We need the rotor that moves water up through a pool cleaner, at least 15 m³/h. It runs in a round duct of 78 mm bore on an upright 8 mm motor shaft with one flat, 3 mm from the axis. The flat is 19.5 mm long and reaches the shaft's end, which has an M4 thread for a screw from above.

From the shaft's end there is room 38 mm down, to a fixed boss, and 22 mm up, to a grille. The motor turns one way, anticlockwise seen from above, at 2,850 rpm, with 0.25 N m and 0.42 N m at peak. The water is chlorinated or salt and carries fine grit that has passed the filter. 10,000 a year.

At 15 m³/h the water passes the ring between a 22 mm hub and the 78 mm bore at 0.0042 / 0.0044 = 0.95 m/s. That is a lot of water at little pressure, so the rotor is axial.

It has four flat blades, 2.4 mm thick and pitched at 12°. At 30 mm radius they move at 9 m/s and would carry water at 9 × tan 12° = 1.9 m/s without slip, which leaves room for losses. The flow is to be tested. The diameter is 76 mm, with 1 mm of gap to the duct.

Each blade spans 72°, so 18° stays open between neighbours. Seen along the axis they don't overlap, and a two-part mould draws them without slides.

Glass-filled nylon is stiff enough for thin blades. The hub's bore has a flat, and a 3 mm end wall takes the screw. For the mould, the bore widens toward its mouth by 0.2 mm a side, so only the few millimetres of the flat next to the end wall bear. Over 4 mm that is 3 × 420 / (4 × 2.65²) = 45 MPa at peak, which wet glass-filled nylon, with a strength of about 100 MPa, still takes.

The model, in CadQuery:

```python
"""Impeller. z points up along the motor's axis, and the shaft's end lies at z = 187."""

import math
import cadquery as cq

WALL = 3
DRAFT = 0.6  # degrees; deep walls, bosses and bores lean by it
MOTOR_SHAFT = 8
MOTOR_FLAT = 3
IMPELLER_D, IMPELLER_Z, IMPELLER_HUB, IMPELLER_L, BLADES, BLADE_ANGLE = 76, 168, 22, 22, 4, 12


def tan(degrees):
    return math.tan(math.radians(degrees))


def polar(r, degrees):
    return r * math.cos(math.radians(degrees)), r * math.sin(math.radians(degrees))


def turned(profile):
    """A solid about z from (radius, z) corners."""
    return cq.Workplane("XZ").polyline(profile).close().revolve(360, (0, 0, 0), (0, 1, 0))


def flatted(plane, d, flat):
    """A shaft's section, with a flat toward +x."""
    y = math.sqrt((d / 2) ** 2 - flat**2)
    return plane.moveTo(flat, y).threePointArc((-d / 2, 0), (flat, -y)).close()


def keyed_bore(start, end, d, flat):
    """It widens toward the end at which the shaft comes in, and has a lead-in there."""
    spread = (start - end) * tan(DRAFT)
    bottom = cq.Workplane("XY", origin=(0, 0, end))
    mouth = flatted(flatted(bottom, d + 1.7, flat + 0.85).workplane(offset=0.85), d, flat).loft(ruled=True)
    bottom = cq.Workplane("XY", origin=(0, 0, end))
    bore = flatted(bottom, d + 0.06 + 2 * spread, flat + 0.03 + spread).workplane(offset=start - end)
    return flatted(bore, d + 0.06, flat + 0.03).loft(ruled=True).union(mouth)


IMPELLER_FLOOR = IMPELLER_Z + IMPELLER_L - WALL

z, top, r = IMPELLER_Z, IMPELLER_Z + IMPELLER_L, IMPELLER_HUB / 2

# A layer that rises across the first blade, clockwise seen from above.
layer = (
    cq.Workplane("XY")
    .box(60, 80, 2.4, centered=(False, True, True))
    .rotate((0, 0, 0), (1, 0, 0), -BLADE_ANGLE)
    .translate((0, 0, z + IMPELLER_L / 2))
)
inner, outer = r - 1.5, IMPELLER_D / 2
blade = (
    cq.Workplane("XY", origin=(0, 0, z - 5))
    .moveTo(*polar(outer, -36))
    .threePointArc((outer, 0), polar(outer, 36))
    .lineTo(*polar(inner, 36))
    .threePointArc((inner, 0), polar(inner, -36))
    .close()
    .extrude(IMPELLER_L + 10)
    .intersect(layer)
)

impeller = turned([(0, z), (r - 0.15, z), (r, (z + top) / 2), (r - 0.15, top - 2), (r - 2, top), (0, top)])
for k in range(BLADES):
    impeller = impeller.union(blade.rotate((0, 0, 0), (0, 0, 1), 360 * k / BLADES))

impeller = (
    impeller
    .cut(turned([(6.6, z), (r - 2.4, z), (r - 2.6, IMPELLER_FLOOR), (6.8, IMPELLER_FLOOR)]))
    .cut(keyed_bore(IMPELLER_FLOOR, z, MOTOR_SHAFT, MOTOR_FLAT))
    .cut(cq.Workplane("XY", origin=(0, 0, IMPELLER_FLOOR)).circle(4.5 / 2).extrude(WALL))
)

result = impeller
```
